The square rotor of a three-pole switch turns in two steel plates, one above the poles and one below. A bush at each plate gives it a round bearing.

- Turn with the rotor, a 25.4 mm square laminate bar, through 40° and back.
- Run in a 42 mm hole in a plate 4.76 mm thick.
- Upper plate: carry the rotor's crank 7.8 mm above the plate. A pin sweeps under the crank, 36 mm and more from the axis.
- Lower plate: carry the rotor's weight, about 0.5 kg, through a 4 mm cross pin that lies on top of the bush.
- Take about 800 N sideways at the upper plate. With the crank on its stop, the drive pin and the stop push with some 600 N each, nearly at right angles. Blows come on top of this.
- Serve at both places with one design: 3,000 a year, indoors.

A square bar can't run in a round hole, and its laminate corners would wear on the steel. The bush is square inside and round outside. Compression moulding in BMC, a glass-filled polyester, forms both in one pressing, with no machining.

The spigot is 41.6 to 41.8 mm across and as long as the plate is thick. At 800 N it bears with 800 / (41.6 × 4.76) = 4 MPa. At the corners of the square, 2.5 mm of wall remains.

The collar is 7.8 mm high, which sets the crank's height. At 50 mm across it overlaps the plate's hole by 4 mm all round, enough to carry the rotor, and stays 11 mm inside the sweeping pin.

The mould parts under the collar, so collar and spigot taper away from that line. The square hole narrows from 25.9 to 25.7 mm for release, and still slips over the bar.

The part in FreeCAD (millimetres):

```python
"""Rotor bush."""

import math

import FreeCAD as App
import Part
from FreeCAD import Vector

PLATE = 4.76
DRAFT = 1
ROTOR_SQ = 25.4
BUSH_D = 42
BUSH_COLLAR = 7.8


def square(side, z):
    h = side / 2
    return Part.makePolygon([
        Vector(-h, -h, z),
        Vector(h, -h, z),
        Vector(h, h, z),
        Vector(-h, h, z),
        Vector(-h, -h, z),
    ])


collar = Part.makeCone(25, 24.8, BUSH_COLLAR)
spigot = Part.makeCone(BUSH_D / 2 - 0.2, BUSH_D / 2 - 0.1, PLATE, Vector(0, 0, -PLATE))
bush = collar.fuse(spigot).removeSplitter()

side = ROTOR_SQ + 0.5
inset = (PLATE + BUSH_COLLAR) * math.tan(math.radians(DRAFT / 2))
hole = Part.makeLoft([square(side, -PLATE), square(side - 2 * inset, BUSH_COLLAR)], True, True)
bush = bush.cut(hole)

result = bush
Part.show(result)
```
